- Fixed frame of a small air slide: two cylinders side by side, a ball guide on top. 2,000 a year, under 0.2 kg.
- Datum: rear face X 0, centre line Y 0, base Z 0.
- Pistons: 16 mm, axes Y ±12.25, Z 10.75; proof 1.05 MPa between X 8 and 69. End closures: 17 mm seats, DIN 472 circlips; front closures end at X 84.8.
- Guide block on Z 21: M4 at X 49 and 76, 4 mm pins at X 42 and 58.
- Bed: M6 from below or M5 from above at X 19 and 67; 5 mm dowels at X 30 and 78.
- M5 air fittings at X 12 and 62, side -Y, with a moulded orifice pressed into a 3 mm seat behind each; 4 mm round switches along +Y.
- Rear bracket: three M5, at Y -24.5, Z 5.5 and 16, and at Y 0, Z 16; a fourth thread at Y 0, Z 5.5 stays free; pulled back by 982 N at Y -20.5, Z 28.5.
- Front bracket on -Y, X 73 to 84: M5 at Z 5.5 and 16; pushed forward by 1,074 N at Y -35, Z 28.5.

Everything long in this part runs along X, so I extrude it in 6061-T6 with pilot bores, switch grooves and foot reliefs in the section. It is sawn, milled to 87 mm, bored and hard anodised.

Width is 56 mm and height 21 mm, which leaves at least 2 mm over the bores. The thinnest bore wall under pressure is 1.25 mm, beside the M6 threads: 1.05 × 8 / 1.25 = 7 MPa. Underneath, three feet bear on the bed.

Each port is one stepped drilling that crosses the near bore and ends in the far one, so no plug is needed. Cones of 30 degrees lead the seals from the 17 mm seats into the bores.

The front bracket sits in a slot 1 mm deep, whose flank shares the 1,074 N with the screws. Its threads are blind and flat bottomed and leave 0.9 mm to the near bore. That is enough, because they lie ahead of the pressurised length.

The model, in CadQuery:

```python
"""Body."""

import math
import cadquery as cq


class Tap:
    """A tapped hole: the tap goes to deep, the core hole to drilled."""

    def __init__(self, d, pitch, deep, drilled):
        self.d, self.pitch, self.deep, self.drilled = d, pitch, deep, drilled


EDGE = 0.3  # broken edges and hole mouths
PLAY = 0.05  # gap at each flank of the front bracket's slot
DRILL_POINT = 140
BODY_L, BODY_H, BODY_CHAMFER = 87, 21, 2
PORT_SIDE = -29
SWITCH_SIDE = 27
RELIEFS = ((19, 4, 1), (15, 1.5, 0.5))  # y, width and depth of the grooves in the top: under the table's legs, and beside the guide block's seat
FOOT_GAP, FOOT_RELIEF, BELLY_R = 16, 2, 10.2  # the underside stands on three feet
SWITCH_D, SWITCH_MOUTH, SWITCH_DEEP, SWITCH_PITCH = 4.2, 3, 2.5, 7  # grooves for round 4 mm magnetic switches
BORE = 16
BORE_PITCH = 24.5  # the near bore lies in the middle of the four rear holes
SEAT_D, REAR_SEAT, FRONT_SEAT, SEAT_ANGLE = 17, 4, 6, 30  # seats for the flanges of caps and covers; their cones lead the seals into the bore
RING_GROOVE_D, RING_GROOVE_W, RING_MARGIN = 17.8, 1.1, 1.2  # DIN 472 for a 17 mm bore
PORT_X = (12, 62)
PORT = Tap(5, 0.8, 5.2, 6.5)  # M5 x 0.8 air ports for the 4 mm studs of ISO 16030
PASSAGE_D = 2.5  # cross drilling from each port to the far bore
HOLE_PITCH = 48
MOUNT_X, MOUNT_CLEAR = 19, 5.1  # M6 from below, or M5 right through from above
MOUNT = Tap(6, 1, 13.5, BODY_H)  # screws may enter 12
LOCATE_D, LOCATE_SLOT_L, LOCATE_AHEAD = 5, 6, 11  # hole and slot for ISO 2338 pins of 5 mm
LOCATE_DEEP = 5
BRACKET_SCREW_Z = (5.5, 16)
REAR_SCREW_Y = (-BORE_PITCH, 0)
REAR_TAP = Tap(5, 0.8, 8.2, 9.4)  # screws may enter 7
SIDE_TAP = Tap(5, 0.8, 6.2, 7.4)  # blind and flat bottomed: 0.9 of wall stays to the near bore, which holds no air there
SIDE_SEAT = 1  # depth of the slot whose flanks, with the screws' friction, take the front bracket's knock
BLOCK_SCREW_X = (49, 76)
BLOCK_TAP = Tap(4, 0.7, 10.6, 12)
PIN_X, PIN_D, PIN_L, PIN_PILOT = (42, 58), 4, 10, 3.8  # m6 pins in H7 holes, shut in between body and block; the block's holes are ground after hardening
ORIFICE_SEAT = 3
FRONT_X = 73
FRONT_L = 11
BORE_Y, BORE_Z = BORE_PITCH / 2, sum(BRACKET_SCREW_Z) / 2
BORES_Y = (-BORE_Y, BORE_Y)
CONE_L = (SEAT_D - BORE) / 2 / math.tan(math.radians(SEAT_ANGLE))
MOUNTS_X = (MOUNT_X, MOUNT_X + HOLE_PITCH)
SIDE_SEAT_Y = PORT_SIDE + SIDE_SEAT
UP, DOWN, BACK, NEAR, FAR = (0, 0, 1), (0, 0, -1), (-1, 0, 0), (0, -1, 0), (0, 1, 0)


def holes(part, mouths, facing, *steps, point=False):
    """Cuts a stepped hole, (diameter, depth) from the mouth inward, at each mouth in a face that looks along facing."""
    corners, top = [(0, 0), (steps[0][0] / 2 + EDGE, 0)], EDGE
    for d, deep in steps:
        corners += [(d / 2, -top), (d / 2, -deep)]
        top = deep
    corners.append((0, -top - point * steps[-1][0] / 2 / math.tan(math.radians(DRILL_POINT / 2))))
    cutter = cq.Workplane("XZ").polyline(corners).close().revolve(360, (0, 0), (0, 1)).val()
    for mouth in mouths:
        part = part.cut(cutter.moved(cq.Location(cq.Plane(mouth, normal=facing))))
    return part


def tapped(part, mouths, facing, tap, point=True):
    """Cuts a tapped hole with its core hole at each mouth."""
    return holes(part, mouths, facing, (tap.d, tap.deep), (tap.d - tap.pitch, tap.drilled), point=point)


def body_outline():
    return [(PORT_SIDE, 0), (SWITCH_SIDE, 0), (SWITCH_SIDE, BODY_H - BODY_CHAMFER), (SWITCH_SIDE - BODY_CHAMFER, BODY_H),
            (PORT_SIDE + BODY_CHAMFER, BODY_H), (PORT_SIDE, BODY_H - BODY_CHAMFER)]


def groove_outline(y, wide, z, floor_z):
    """A long groove with 45 degree flanks, open at z, as (y, z)."""
    floor = wide / 2 - abs(floor_z - z)
    return [(y - wide / 2, z), (y + wide / 2, z), (y + floor, floor_z), (y - floor, floor_z)]


def body_section():
    """The body's extruded section with its long grooves."""
    section = cq.Workplane("YZ").polyline(body_outline()).close().extrude(BODY_L)
    for y in BORES_Y:
        section = section.polyline(groove_outline(y, FOOT_GAP, 0, FOOT_RELIEF)).close().cutBlind(BODY_L)
    section = section.pushPoints([(y, BORE_Z) for y in BORES_Y]).circle(BELLY_R).extrude(BODY_L)
    for y, wide, deep in RELIEFS:
        for side in (-y, y):
            section = section.polyline(groove_outline(side, wide, BODY_H, BODY_H - deep)).close().cutBlind(BODY_L)
    switch_y = SWITCH_SIDE - SWITCH_DEEP
    switches_z = [BORE_Z + s * SWITCH_PITCH / 2 for s in (-1, 1)]
    return (
        section
        .pushPoints([(switch_y, z) for z in switches_z]).circle(SWITCH_D / 2).cutBlind(BODY_L)
        .pushPoints([(switch_y + SWITCH_D / 2, z) for z in switches_z]).rect(SWITCH_D, SWITCH_MOUTH).cutBlind(BODY_L)
    )


def bore_outline():
    """The half section of one cylinder bore with its seats and ring grooves, as (radius, x)."""
    def end(seat):
        mouth, ring_r = SEAT_D / 2, RING_GROOVE_D / 2
        return [(0, 0), (mouth + EDGE, 0), (mouth, EDGE), (mouth, RING_MARGIN), (ring_r, RING_MARGIN), (ring_r, RING_MARGIN + RING_GROOVE_W),
                (mouth, RING_MARGIN + RING_GROOVE_W), (mouth, seat), (BORE / 2, seat + CONE_L)]
    return end(REAR_SEAT) + [(r, BODY_L - x) for r, x in reversed(end(FRONT_SEAT))]


body = body_section()
for y in BORES_Y:
    bore_plane = cq.Plane(origin=(0, y, BORE_Z), xDir=UP, normal=FAR)
    body = body.cut(cq.Workplane(bore_plane).polyline(bore_outline()).close().revolve(360, (0, 0), (0, 1)))
# Ports, orifice seats and cross drillings
body = holes(body, [(x, PORT_SIDE, BORE_Z) for x in PORT_X], NEAR, (PORT.d, PORT.deep), (PORT.d - PORT.pitch, PORT.drilled),
             (ORIFICE_SEAT, -BORE_Y - PORT_SIDE), (PASSAGE_D, BORE_Y - PORT_SIDE))
# Mounting and locating holes
body = holes(body, [(x, 0, 0) for x in MOUNTS_X], DOWN, (MOUNT.d, MOUNT.deep))
body = holes(body, [(x, 0, BODY_H) for x in MOUNTS_X], UP, (MOUNT_CLEAR, BODY_H))
body = holes(body, [(MOUNTS_X[1] + LOCATE_AHEAD, 0, 0)], DOWN, (LOCATE_D, LOCATE_DEEP))
body = body.cut(
    cq.Workplane("XY", origin=(MOUNTS_X[0] + LOCATE_AHEAD, 0, 0)).slot2D(LOCATE_SLOT_L, LOCATE_D).extrude(LOCATE_DEEP)
)
# Guide block fixings
body = tapped(body, [(x, 0, BODY_H) for x in BLOCK_SCREW_X], UP, BLOCK_TAP)
body = holes(body, [(x, 0, BODY_H) for x in PIN_X], UP, (PIN_D, PIN_L / 2), (PIN_PILOT, PIN_L / 2 + 1), point=True)
# Bracket fixings
body = tapped(body, [(0, y, z) for y in REAR_SCREW_Y for z in BRACKET_SCREW_Z], BACK, REAR_TAP)
body = body.cut(
    cq.Workplane("XY", origin=(FRONT_X + FRONT_L / 2, PORT_SIDE, BODY_H / 2)).box(FRONT_L + 2 * PLAY, 2 * SIDE_SEAT, BODY_H)
)
body = tapped(body, [(FRONT_X + FRONT_L / 2, SIDE_SEAT_Y, z) for z in BRACKET_SCREW_Z], NEAR, SIDE_TAP, point=False)

result = body
```
